- Closes the underside of a toy aircraft's rear body, in a contrasting colour without paint.
- Position data (mm; origin at the craft's centre, x aft, z up):
  - body rim at z 8, from x 36 to 75; half width 8.3 at x 39, 6.3 at 55, 4.0 at 67, 1.4 at 75;
  - at x 36 the body steps down from z 8 to 4.8, leaning back by 4.5°;
  - the body's screw boss at x 61 comes down to z 1.9, 3.5 across at its foot;
  - a frame eye, 5.6 across, has its face at z 0.9 under that boss, and a 1.7 screw passes up through it.
- The screw clamps whatever lies between boss and eye.
- Light knocks in crashes. Quantity: 100,000 a year.

A shallow boat shape closes the body from below: rim at z 8, floor at z 3.9, walls of 1 mm. It is moulded in black ABS, so the colour is in the material and the rim can be cemented. The hollow runs on to x 74 and the tail ends at x 75, as the body does, so that the end wall is 1 mm too and its rim lies under the body, where it can be cemented. In a tip drawn out to x 77, with the hollow ending at x 73, the last 4 mm would be solid, over 3 mm thick; they would sink, since the 1 mm walls between them and the gate freeze first.

The boss ends 3 mm below the top of the floor's wall, so the floor cannot be clamped directly. A cup hangs from it instead, down to the eye at z 0.9. Its 1 mm floor fills the gap under the boss at z 1.9, and a 1.9 mm hole passes the screw.

The front is open, since the body continues there. The front edges lean back by 4°, nearly as the body's step does, so the joint stays almost even and the mould's steel closes on a slope instead of rubbing. The hollow faces up and draws straight out. The gate is on the floor's front edge, which is hidden once the tail is in place.

The part in CadQuery (millimetres):

```python
"""Tail."""

import math
import cadquery as cq

DRAFT, SHUT_OFF = 0.7, 4                    # on walls, and where steel of the mould shuts on steel
GAP = 0.05                                  # cement line
DECK = 0.9
WALL = 1
TAIL_SEAT = 8
TAIL_START = 36
TAIL = [(TAIL_START, 8.8, 8.2), (47, 7.6, 6.7), (58, 5.9, 5), (66, 4.3, 3.5), (74, 2.2, 1.55), (75, 1.9, 1.25)]     # x, half width at rim and at floor; the hollow stops at the last row but one, which leaves the end wall
TAIL_FLOOR = 3.9
CLEAR = 1.9
BOSS_D = 3.6
END_SCREW = 61
EYE_D = 5.6
CUP_FLOOR = DECK + 1


def slab(profile, half):
    """A side view (x, z), drawn out to both sides."""
    return cq.Workplane("XZ").polyline(profile).close().extrude(half, both=True)


def wedge(x, half, z0, z1, reach):
    """A block across y, 2 x half long at z0, whose ends lean out upward as a mould's shut-off needs."""
    top = half + (z1 - z0) * math.tan(math.radians(SHUT_OFF))
    return slab([(x - half, z0), (x + half, z0), (x + top, z1), (x - top, z1)], reach)


def post(x, y, d, z0, z1, draft=DRAFT):
    """A round boss or hole of diameter d at z0 that narrows toward z1."""
    high, start, way = abs(z1 - z0), cq.Vector(x, y, z0), cq.Vector(0, 0, z1 - z0)
    if not draft:
        return cq.Solid.makeCylinder(d / 2, high, start, way)
    return cq.Solid.makeCone(d / 2, d / 2 - high * math.tan(math.radians(draft)), high, start, way)


def tail_body(inset=0):
    """The boat under the tail; with an inset it runs out at the front."""
    rows = [(x, rim - inset, floor - inset) for x, rim, floor in TAIL if floor - inset > 0.3]
    rows[0] = (rows[0][0] + (GAP if not inset else -inset), *rows[0][1:])
    sections = []
    for z, k in ((TAIL_FLOOR + inset, 2), (TAIL_SEAT, 1)):
        right = [(row[0], row[k]) for row in rows]
        left = [(row[0], -row[k]) for row in rows]
        outline = (
            cq.Workplane("XY", origin=(0, 0, z))
            .spline(right)
            .lineTo(*left[-1])
            .moveTo(*right[0])
            .lineTo(*left[0])
            .spline(left[1:], includeCurrent=True)
            .wire()
        )
        sections.append(outline.val())
    return cq.Workplane(obj=cq.Solid.makeLoft(sections, True))


def ahead_of_tail():
    """All that lies ahead of the tail, above the middle of its floor; the tail's front edge leans back as a mould's shut-off needs."""
    return wedge(0, TAIL_START + GAP, TAIL_FLOOR + WALL / 2, 20, 30)


def make_tail():
    top = TAIL_FLOOR + 0.5
    return (
        tail_body()
        .cut(tail_body(WALL))
        .cut(ahead_of_tail())
        # The cup that stands on a frame's eye, and the room in it for the body's boss
        .union(cq.Workplane(obj=post(END_SCREW, 0, EYE_D + 0.2, top, DECK)))
        .cut(cq.Workplane(obj=post(END_SCREW, 0, BOSS_D + 0.4, top + 1, CUP_FLOOR)))
        .cut(cq.Workplane(obj=post(END_SCREW, 0, CLEAR, DECK, CUP_FLOOR, 0)))
    )


result = make_tail()
```
